Each of a machine's two electric cylinders has a slider that joins ball nut, push rod and linear guide. The same part serves both; we need two.

Datum: the ball nut's shoulder, on the screw's axis; x forward, z up. In front of the shoulder the nut has an M20 x 1 thread 10 mm long; behind it is a body 24 mm in diameter and 24 mm long. The rod's shoulder seats at x 24, with an M28 x 1 thread reaching 9 mm back.

The guide block's top is at z -17. It is 30 mm wide, runs from x -30.6 to 8.6, and has M3 threads, 3.5 mm deep, at x -17 and -5, y ±10.5. Nut, rod and bearing must line up without adjustment.

Thrust reaches 1,400 N, and the screw tries to turn the slider with 1.05 N m. The cylinder's inside is clear to y ±32 and z 31.

Alignment is what counts, so nut thread, rod thread and guide seat are all in one milled piece of 6061. Both threads are cut in one set-up, measured from the seat's flank.

The body is 24 mm long, 36 mm wide and 37 mm high. The M28 x 1 thread enters 13 mm from the front, and the M20 x 1 thread takes the 11 mm behind it. Thrust goes straight from nut to rod.

Below, a 30.2 mm slot straddles the guide block with 2 mm lips. One flank is the datum: the block is pushed against it before its screws are tightened, and the 0.2 mm of play stays on the other side. The lips only locate; the four M3 screws resist the turning, which tries to tip the slider on the block. 1.05 N m over the 25.5 mm from the block's edge to the far pair of screws is 41 N, a light pull for two M3 screws.

The screws sit in a foot only 3 mm thick that reaches back under the nut. It leaves 2 mm below the nut's body, and the screw heads clear the nut's round side.

The model, in build123d:

```python
"""Slider."""

from build123d import *

CLEAR = {3: 3.4, 4: 4.5, 5: 5.5, 6: 6.6, 8: 9}  # ISO 273 clearance holes
HEAD = {3: 5.5, 4: 7, 5: 8.5, 6: 10, 8: 13}  # ISO 4762 heads
THREAD_SPARE = 4
UP = (0, 0, 1)
LEFT = (-1, 0, 0)


def corners(a, b, centre=(0, 0)):
    """Four places, a by b apart."""
    return [(centre[0] + i * a / 2, centre[1] + j * b / 2) for i in (-1, 1) for j in (-1, 1)]


def shifted(places, by, turn=1):
    return [(by[0] + turn * a, by[1] + turn * b) for a, b in places]


RAIL_Z = -29
GUIDE_X = 70
GUIDE_W = 30
GUIDE_H = 12
GUIDE_HOLES = corners(12, 21)
SLIDER_X, SLIDER_L, SLIDER_HALF, SLIDER_FOOT, SLIDER_LIP = 81, 24, 18, 3, 2
GUIDE_PLAY = 0.2  # the guide block is screwed tight against the -y flank of its seat; the other flank stands so far off
GUIDE_SEAT = GUIDE_W + GUIDE_PLAY
NUT_THREAD = (20, 10)
ROD_THREAD = (28, 9)


def at_z(z, places):
    return [(x, y, z) for x, y in places]


def slab(x, y, z, mode=Mode.ADD):
    """A box between two values on each axis."""
    with Locations((sum(x) / 2, sum(y) / 2, sum(z) / 2)):
        Box(abs(x[1] - x[0]), abs(y[1] - y[0]), abs(z[1] - z[0]), mode=mode)


def holes(mouths, way, d, depth, lead_in=0):
    """Holes drilled along way from these mouths."""
    start = (Align.CENTER, Align.CENTER, Align.MIN)
    with Locations(*[Plane(mouth, z_dir=way) for mouth in mouths]):
        Cylinder(d / 2, depth, align=start, mode=Mode.SUBTRACT)
        if lead_in:
            Cone(d / 2 + lead_in, d / 2, lead_in, align=start, mode=Mode.SUBTRACT)


def screw_holes(mouths, way, size, depth, sunk=0):
    """Clearance holes, counterbored for the head if sunk."""
    holes(mouths, way, CLEAR[size], depth)
    if sunk:
        holes(mouths, way, HEAD[size] + 1, sunk)


sole, guide = RAIL_Z + GUIDE_H, GUIDE_X - SLIDER_X
with BuildPart() as slider:  # joins ball nut, rod and guide block
    slab((0, SLIDER_L), (-SLIDER_HALF, SLIDER_HALF), (sole - SLIDER_LIP, SLIDER_HALF))
    slab((2 * guide, 0), (-SLIDER_HALF, SLIDER_HALF), (sole - SLIDER_LIP, sole + SLIDER_FOOT))
    slab((2 * guide, SLIDER_L), (-GUIDE_W / 2, GUIDE_SEAT - GUIDE_W / 2), (sole - SLIDER_LIP, sole), Mode.SUBTRACT)  # straddles the block
    holes([(SLIDER_L, 0, 0)], LEFT, NUT_THREAD[0], SLIDER_L)
    holes([(SLIDER_L, 0, 0)], LEFT, ROD_THREAD[0], ROD_THREAD[1] + THREAD_SPARE)
    screw_holes(at_z(sole, shifted(GUIDE_HOLES, (guide, 0))), UP, 3, SLIDER_FOOT)

result = slider.part
```
